- The left or right side of a drawer that carries a 3,000 kg pack of sheet on four wheels.
- It fits between front and back beams, each 60 wide and 120 high, with 1,390 between them. The front beam's inner face is the datum.
- Wheel axles, 31.8 mm in diameter, sit at 180 and 1,330, at mid height. Wheel load acts 43 outside the outer face, up to 8.8 kN.
- Each beam brings about 7.3 kN into the end of the side, at the beam's middle.
- The right-hand side also carries a 16 mm square bar along its top.
- Needed: 400 a year. One piece for both hands is preferred.

The wheels stand outside the drawer, so each axle tries to twist its way out of one wall. A box tube offers two walls. With 120 x 60 x 5 tube the wall centres are 55 apart, and the outer wall takes 8.8 x 100.5 / 55 = 16 kN, or 100 MPa of bearing pressure in S355.

The 120 height matches the front and back beams. The front beam overhangs the wheel by 210, which gives 7.3 x 0.21 = 1.5 kN m and about 31 MPa. The axle holes lie at mid height, where bending stress is lowest.

Holes of 32 go through both walls, so the axle can be welded at each, and the same piece serves left and right. The top's flat, 40 wide inside the tube's round corners, seats the 16 mm bar. Sawing and drilling are the only steps before welding.

The model, in CadQuery:

```python
"""Drawer side. The origin is the tube's middle, 695 behind the front beam's inner face; DRAWER_FRONT, DRAWER_Y and WHEEL_Y count from a line 70 in front of that face."""

import cadquery as cq

DRAWER = (3350, 1510, 120)
DRAWER_FRONT = 10
DRAWER_Y = DRAWER_FRONT + DRAWER[1] / 2
DRAWER_BEAM = (60, 120, 5)
DRAWER_SIDE = (120, 60, 5)
WHEEL_Y = (250, 1400)
AXLE_HOLE = 32


def stock(section, length):
    """A length of cold-formed tube (EN 10219) along Y, centred on the origin."""
    w, h, wall = section
    outside = cq.Workplane("XY").box(h, length, w).edges("|Y").fillet(2 * wall)
    inside = cq.Workplane("XY").box(h - 2 * wall, length, w - 2 * wall).edges("|Y").fillet(wall)
    return outside.cut(inside)


DRAWER_INSIDE = (DRAWER[0] - 2 * DRAWER_SIDE[1], DRAWER[1] - 2 * DRAWER_BEAM[0])

axle_holes = (
    cq.Workplane("YZ")
    .pushPoints([(y - DRAWER_Y, 0) for y in WHEEL_Y])
    .circle(AXLE_HOLE / 2)
    .extrude(DRAWER_SIDE[1] / 2, both=True)
)

result = stock(DRAWER_SIDE, DRAWER_INSIDE[1]).cut(axle_holes)
```
